Hold a TIG torch by its 22 mm barrel on a robot, so that it can be taken out and put back with one key. Origin is the torch axis at the shoulder where the barrel begins; the shoulder may rest on your part.

The part bolts to an insulating block whose face is at y = −32. Two M5 screws come through the block at x = ±8, 15 mm below the shoulder, and reach 9 mm beyond its face. The block also has 4 mm dowel holes at x = 0, 5 and 25 mm below the shoulder, and ends at 30 mm. A wire guide 18 mm in diameter runs parallel to the torch at x = 26, y = 8.

Torch and hoses pull with about 50 N in hard moves. It gets warm and catches spatter. Yearly need 1,500.

One key and a repeatable place suggest a slit block with a single pinch screw. It is milled from 6061-T6 bar: bored to 22 mm first and slit last, so the bore is round when cut.

The block is 32 mm wide, 58 deep and 30 high, as long as the insulator's face below the shoulder. Its side ends 1 mm short of the wire guide. The M5 pinch screw therefore has its head on the free side, and its tip stays inside the far ear. The screw lies 17 mm beyond the torch axis, across a 2 mm slit. Even 1 kN of pull on it gives roughly 300 N of grip at 0.15 friction, against 50 N.

Two blind M5 threads hold it to the insulator. Two 4 mm dowels, 20 mm apart, set its angle.

The model, in build123d:

```python
"""Torch clamp. Z runs down the torch, and the brief's origin, the torch axis at the shoulder, lies at (0, 50, 22)."""

import math
from typing import NamedTuple
from build123d import *

X, Y, Z = Vector(1, 0, 0), Vector(0, 1, 0), Vector(0, 0, 1)
METRIC = {3: (0.5, 3.4, 5.5, 2.5, 6.5), 4: (0.7, 4.5, 7, 3, 8), 5: (0.8, 5.5, 8.5, 4, 10), 6: (1, 6.6, 10, 5, 11),
          8: (1.25, 9, 13, 6, 15), 10: (1.5, 11, 16, 8, 18), 12: (1.75, 13.5, 18, 10, 20), 16: (2, 18, 24, 14, 34)}
WASHERS = {4: (4.3, 9, 0.8), 5: (5.3, 10, 1), 6: (6.4, 12, 1.6), 8: (8.4, 16, 1.6)}  # ISO 7089: bore, outside, thickness


class Bolts(NamedTuple):
    """Like screws: thread, length, clamped thickness, the way to the driver, the seats of the heads, whether these lie on washers, and a fine pitch."""
    size: int
    length: float
    grip: float
    way: Vector
    points: list
    washers: bool = False
    fine: float = 0

    def moved(self, place):
        return self._replace(way=aim(place, self.way), points=[spot(place, p) for p in self.points])

    def within(self, place):
        return self.moved(place.inverse())

    @property
    def pitch(self):
        return self.fine or METRIC[self.size][0]

    @property
    def thread_depth(self):
        return self.length - self.grip + 2 * self.pitch

    @property
    def counterbore(self):
        return WASHERS[self.size][1] + 1 if self.washers else METRIC[self.size][4]

    @property
    def seats(self):
        """The same pattern under the washers, if it has any."""
        t = WASHERS[self.size][2] if self.washers else 0
        return self._replace(grip=self.grip - t, points=[Vector(p) - self.way * t for p in self.points])

    @property
    def mouths(self):
        return [Vector(p) - self.way * self.grip for p in self.points]


class Bore(NamedTuple):
    """A stepped bore: the middle of its mouth, the way out, and (diameter, depth) of each step."""
    at: tuple
    way: Vector
    steps: list


def spot(place, point):
    return (place * Pos(*point)).position


def aim(place, way):
    return spot(place, way) - place.position


def top(z):
    return Plane.XY.offset(z)


def axial(at, way):
    return Plane(Vector(at), z_dir=way)


def box(u0, u1, v0, v1, radius=0):
    return [(u0, v0, radius), (u1, v0, radius), (u1, v1, radius), (u0, v1, radius)]


def dowels(size, way, mouths):
    """Dowels, twice as long as thick, that stand half out of the face that they are pressed into."""
    return Bolts(size, 2 * size, size, way, [Vector(p) + way * size for p in mouths])


def dowel_seats(pins, through=0):
    return [Bore(p, pins.way, [(pins.size, through or pins.grip + 0.5)]) for p in pins.mouths]


DRAFT = 1.5
LEAD_IN = 0.5
INSULATOR_T = 18
TORCH_D = 22
TORCH_OFF = 50
CLAMP, CLAMP_Z, SLIT = [(-16, INSULATOR_T, 2), (16, INSULATOR_T, 2), (16, 76, 5), (-16, 76, 5)], (22, 52), 2
CLAMP_SCREWS = Bolts(5, 20, 11, -Y, [(x, 7, 37) for x in (-8, 8)], washers=True)
CLAMP_DOWELS = dowels(4, -Y, [(0, INSULATOR_T, z) for z in (27, 47)])
PINCH_SCREW = Bolts(5, 30, 16 + SLIT / 2, -X, [(-16, 67, 37)])


def corners(points):
    """Each corner (u, v, radius) as the place where its round starts, its middle and its end. A negative radius is a chamfer."""
    out = []
    for before, here, after in zip([points[-1], *points], points, [*points[1:], points[0]]):
        at, radius = Vector(*here[:2]), here[2] if len(here) > 2 else 0
        a, b = (Vector(*before[:2]) - at).normalized(), (Vector(*after[:2]) - at).normalized()
        half = math.acos(max(-1, min(1, a.dot(b)))) / 2
        back = radius / math.tan(half) if radius > 0 else -radius
        middle = at + (a + b).normalized() * (radius / math.sin(half) - radius) if radius > 0 else None
        out.append((at + a * back, middle, at + b * back))
    return out


def anticlockwise(points):
    area = sum(a[0] * b[1] - b[0] * a[1] for a, b in zip(points, [*points[1:], points[0]]))
    return list(points) if area > 0 else list(points)[::-1]


def sketch(points, plane=Plane.XY):
    """A face with straight sides and rounded or chamfered corners."""
    turns, edges = corners(anticlockwise(points)), []
    for (start, middle, end), (following, _, _) in zip(turns, [*turns[1:], turns[0]]):
        if middle is not None:
            edges.append(Edge.make_three_point_arc(start, middle, end))
        elif (end - start).length > 1e-6:
            edges.append(Edge.make_line(start, end))
        if (following - end).length > 1e-6:
            edges.append(Edge.make_line(end, following))
    return Face(Wire(edges)).moved(Location(plane))


def slope(length, angle=DRAFT):
    return abs(length) * math.tan(math.radians(angle))


def holes(profile, points, way):
    cutter = Solid.revolve(sketch(profile, Plane.XZ), 360, Axis.Z)
    add([cutter.moved(Location(axial(p, way))) for p in points], mode=Mode.SUBTRACT)


def bored(bore):
    """Cuts a stepped bore, with a lead-in at each step."""
    profile, mouth = [(0, 0)], 0
    for d, depth in bore.steps:
        profile += [(d / 2 + LEAD_IN, -mouth), (d / 2, -mouth - LEAD_IN), (d / 2, -depth)]
        mouth = depth
    holes([*profile, (0, -mouth)], [bore.at], bore.way)


def clearance(bolts, sink=0):
    """Cuts the screws' through holes, under counterbores that reach sink above the seats."""
    r, wide, seats = METRIC[bolts.size][1] / 2, bolts.counterbore / 2, bolts.seats
    head = [(wide, 0), (wide, sink), (0, sink)] if sink else [(0, 0)]
    holes([(0, -seats.grip), (r, -seats.grip), (r, 0), *head], seats.points, seats.way)


def tapped(bolts, through=0):
    """Cuts the screws' tapped holes: blind, with the drill's run-out and point, or through a wall."""
    r, core, deep = bolts.size / 2, (bolts.size - bolts.pitch) / 2, bolts.thread_depth
    drilled = deep + 2 * bolts.pitch
    end = [(r, -through), (0, -through)] if through else [(r, -deep), (core, -deep), (core, -drilled), (0, -drilled - slope(core, 20))]
    holes([(0, 0), (r, 0), *end], bolts.mouths, bolts.way)


def reamed(*sets):
    for bores in sets:
        for bore in bores:
            bored(bore)


CLAMP_BORE = Bore((0, TORCH_OFF, CLAMP_Z[1]), Z, [(TORCH_D, CLAMP_Z[1] - CLAMP_Z[0])])

with BuildPart() as clamp:
    extrude(sketch(CLAMP, top(CLAMP_Z[0])), CLAMP_Z[1] - CLAMP_Z[0])
    bored(CLAMP_BORE)
    extrude(sketch(box(-SLIT / 2, SLIT / 2, TORCH_OFF, 90)), CLAMP_Z[1], mode=Mode.SUBTRACT)
    tapped(CLAMP_SCREWS)
    reamed(dowel_seats(CLAMP_DOWELS))
    clearance(PINCH_SCREW)
    tapped(PINCH_SCREW, through=PINCH_SCREW.grip - SLIT)

result = clamp.part
```
